- A free-turning bumper that rolls a pool cleaner's head off steps and obstacles.
- Datum: z up the head's tube, which leans 45 degrees forward from a point 24 mm above the floor, on the axis of a floor disc 406 mm across. The bumper must meet an upright step before the disc does.
- Journal: 54.6 mm across from z 172.5 to 187, widening downward to 55.0 mm at z 155.
- End faces: a collar with a flat top 67 mm across at z 155, a nut flange 57.8 mm across at z 187.
- Raised float, at the rear: its top passes at z 176 at a radius of 114 mm, z 189 at 136 mm and z 195 at 147 mm. Keep clear of it.
- Load: 10 N at the rim, from any side.
- Sand, chlorine and sun; no lubrication.
- Make 30,000 a year.

The reach fixes the diameter. With the rim's top edge at z 215.5 and a radius of 136.3 mm, the front stands (215.5 + 136.3) x 0.707 = 249 mm ahead of the disc's axis, 46 mm beyond its edge.

The raised float leaves no room for a flat wheel at hub height. So the spokes rise outward from the hub to a rim at z 198, about 9 mm above the float, and their undersides are dished.

HDPE runs on the journal without grease and does not mark pool walls. It must be a UV-stabilised grade, as plain HDPE turns brittle in the sun. The 55.2 mm bore leaves 0.3 mm of radial play, and the 31 mm hub has 1 mm between its end faces, so sand does not lock it. The nut's flange overlaps the bore by 1.3 mm.

Three spokes are channels of 2 mm wall, 16 mm wide at the hub and under 13 at the rim: stiff, light, and even in wall. The rim is 17.5 mm wide and 4 mm thick. Two plates mould the part. The spokes are estimated to bear 40 N, which needs a test.

The model, in CadQuery:

```python
"""Deflector wheel."""

import math
import cadquery as cq

DRAFT_ANGLE = 0.6
DRAFT = math.tan(math.radians(DRAFT_ANGLE))
BARREL_R = 27.3
HUB_Z, HUB_R, HUB_PLAY = (155, 186), (32, 30), 0.3
RIM_R, RIM_Z, RIM_T = 137.5, (198, 215.5), 4
SPOKES = 3
SPOKE_WALL = 2
SPOKE_DEPTH = 30
SPOKE_BLEND = 3
SPOKE = [(26, 179, 8), (58, 180.5, 7.4), (85, 186, 7), (110, 195.5, 6.6), (135.5, 211, 6.3)]  # radius, z of the back, half width
DISH = [(26, 156), (60, 162), (86, 171), (110, 183), (135, 200.5)]


def turned(points, plane="XZ"):
    """A closed outline on a plane, turned about the Z axis."""
    return cq.Workplane(plane).polyline(points).close().revolve(360, (0, 0, 0), (0, 1, 0))


def spoke(inset):
    """A spoke of the wheel, reaching below its underside; with an inset, its channel."""
    sections = []
    for radius, back, half in SPOKE:
        top, half, depth = back - 1.2 * inset, half - inset, SPOKE_DEPTH + inset
        flare = depth * 2 * DRAFT
        points = [(-half - flare, top - depth), (half + flare, top - depth), (half - flare, top), (flare - half, top)]
        outline = cq.Wire.makePolygon([cq.Vector(radius, y, z) for y, z in points], close=True)
        corners = [v for v in outline.Vertices() if v.Center().z > top - 1]
        sections.append(outline.fillet2D(3.5 - inset, corners))
    return cq.Workplane(obj=cq.Solid.makeLoft(sections))


def dish():
    """All that lies under the wheel's spokes."""
    return (
        cq.Workplane("YZ")
        .moveTo(*DISH[0])
        .spline(DISH[1:], includeCurrent=True)
        .lineTo(2 * RIM_R, DISH[-1][1])
        .lineTo(2 * RIM_R, 100)
        .lineTo(0, 100)
        .lineTo(0, DISH[0][1])
        .close()
        .revolve(360, (0, 0, 0), (0, 1, 0))
    )


def around(body):
    """The body at each of the spokes' places."""
    return [body.rotate((0, 0, 0), (0, 0, 1), -90 + i * 360 / SPOKES) for i in range(SPOKES)]


def is_spoke_root(edge):
    """Whether an edge is where a spoke meets the hub, above the hub's lower end."""
    center = edge.Center()
    return math.hypot(center.x, center.y) < HUB_R[0] + 2 and HUB_Z[0] < edge.BoundingBox().zmax < HUB_Z[1] - 1


def make_deflector_wheel():
    bore, hub_slope = BARREL_R + HUB_PLAY, (HUB_R[0] - HUB_R[1]) / (HUB_Z[1] - HUB_Z[0])
    channel = spoke(SPOKE_WALL).intersect(
        turned([(HUB_R[1] + 0.5, HUB_Z[0] - 1), (RIM_R - RIM_T, HUB_Z[0] - 1), (RIM_R - RIM_T - 1, RIM_Z[1]), (HUB_R[1] + 1.5, RIM_Z[1])], "YZ")
    )

    # The spokes blend into the hub; their undersides are dished
    reach = SPOKE[0][1] - 2 * SPOKE_DEPTH
    wheel = (
        turned([(0, reach), (HUB_R[0] + (HUB_Z[0] - reach) * hub_slope, reach), (HUB_R[1], HUB_Z[1]), (0, HUB_Z[1])], "YZ")
        .faces(">Z")
        .edges()
        .fillet(0.8)
    )
    for arm in around(spoke(0)):
        wheel = wheel.union(arm)
    wheel = wheel.edges().filter(is_spoke_root).fillet(SPOKE_BLEND)
    wheel = wheel.cut(dish())
    wheel = wheel.union(turned([(0, HUB_Z[0]), (HUB_R[0] - 1, HUB_Z[0]), (HUB_R[0] - 0.6, HUB_Z[0] + 2), (0, HUB_Z[0] + 2)]))
    wheel = wheel.union(
        turned([(RIM_R - RIM_T, RIM_Z[0] + 1), (RIM_R - RIM_T + 0.5, RIM_Z[0]), (RIM_R - 0.5, RIM_Z[0]), (RIM_R, DISH[-1][1]),
                (RIM_R - 0.5, RIM_Z[1] - 1.2), (RIM_R - 1.2, RIM_Z[1]), (RIM_R - RIM_T + 1.1, RIM_Z[1]), (RIM_R - RIM_T + 0.4, RIM_Z[1] - 1.2)])
    )
    for hollow in around(channel):
        wheel = wheel.cut(hollow)
    return wheel.cut(
        turned([(0, HUB_Z[0]), (bore + 0.9, HUB_Z[0]), (bore + (HUB_Z[1] - HUB_Z[0]) * DRAFT, HUB_Z[0] + 0.6), (bore, HUB_Z[1]), (0, HUB_Z[1])])
    )


result = make_deflector_wheel()
```
